- Purpose: grip a 4 g drone camera and let a pilot set its tilt by hand, with the angle then holding under vibration.
- Datum: the tilt axis, through the camera's M2 side holes.
- Camera: body 14 × 14 mm and 8 mm long, side holes 4.5 mm from its back.
- Support: two metal cheeks 1.5 mm thick, 19 mm apart. An M2 × 6 screw enters through each and must reach 2 mm into the camera.
- Each cheek has a notch that opens outward. A 2.6 mm round stop at 6 mm radius, straight above the axis when the lens is level, meets its ends at 30 and 80° of tilt.
- The cheeks' foot lies 12.6 mm below the axis.
- Load: 30 N rearward at the axis; outdoor use.
- 3,000 needed yearly.

Friction has to hold the angle, so the part is a soft collar that the two screws squeeze between camera and cheeks. TPU gives that spring and cushions the camera.

The collar is 19 mm wide round a 14 mm square opening, which leaves 2.5 mm sides. With the 1.5 mm cheek, a 6 mm screw then reaches 2 mm into the camera. It is 17 mm high and 6 mm long, so all of it bears on the camera's body. Its corners swing at 9 mm, well clear of the foot.

A peg on each side, 2.6 mm across and 1.5 mm long, runs in the notch and stops the tilt.

The mould opens along the lens axis and parts through the pegs, so it needs no slides. The pivot holes lie across that pull and are drilled afterwards, at 1.7 mm, so that the M2 screws form their own thread and stay in place.

The part in CadQuery (millimetres):

```python
"""Camera cradle. A soft collar about the pivot, which is x; the lens looks along -y. The pivot screws stay in its snug holes and go on
2 mm into the camera, so that they squeeze its sides against the bracket as a friction spring"""

import math

import cadquery as cq

LEAD_IN = 0.3
CAMERA_WIDE = 14
CRADLE_WIDE, CRADLE_HIGH, CRADLE_LONG, CRADLE_ROUND = 19, 17, 6, 0.8
PEG, PEG_RADIUS = 2.6, 6  # the stop peg, straight above the pivot when the lens is level
SHEET = 1.5
M2_SNUG = 1.7


def by_peg(tilt, radius, aside=0):
    """A point (y, z) so far out along the line from the pivot to the peg at this tilt, and so far beside it."""
    angle = math.radians(90 - tilt)
    return (
        radius * math.cos(angle) - aside * math.sin(angle),
        radius * math.sin(angle) + aside * math.cos(angle),
    )


drilled = True

cradle = (
    cq.Workplane("XY")
    .box(CRADLE_WIDE, CRADLE_LONG, CRADLE_HIGH)
    .edges("|Y")
    .fillet(CRADLE_ROUND)
    .cut(cq.Workplane("XY").box(CAMERA_WIDE, 2 * CRADLE_LONG, CAMERA_WIDE))
    .faces("|Y")
    .edges()
    .chamfer(LEAD_IN)
)
peg = (
    cq.Workplane("YZ", origin=(CRADLE_WIDE / 2, 0, 0))
    .pushPoints([by_peg(0, PEG_RADIUS)])
    .circle(PEG / 2)
    .extrude(SHEET)
    .faces(">X")
    .edges()
    .chamfer(LEAD_IN)
)
cradle = cradle.union(peg).union(peg.mirror("YZ"))
if drilled:
    cradle = cradle.cut(cq.Workplane("YZ").circle(M2_SNUG / 2).extrude(CRADLE_WIDE, both=True))

result = cradle
```
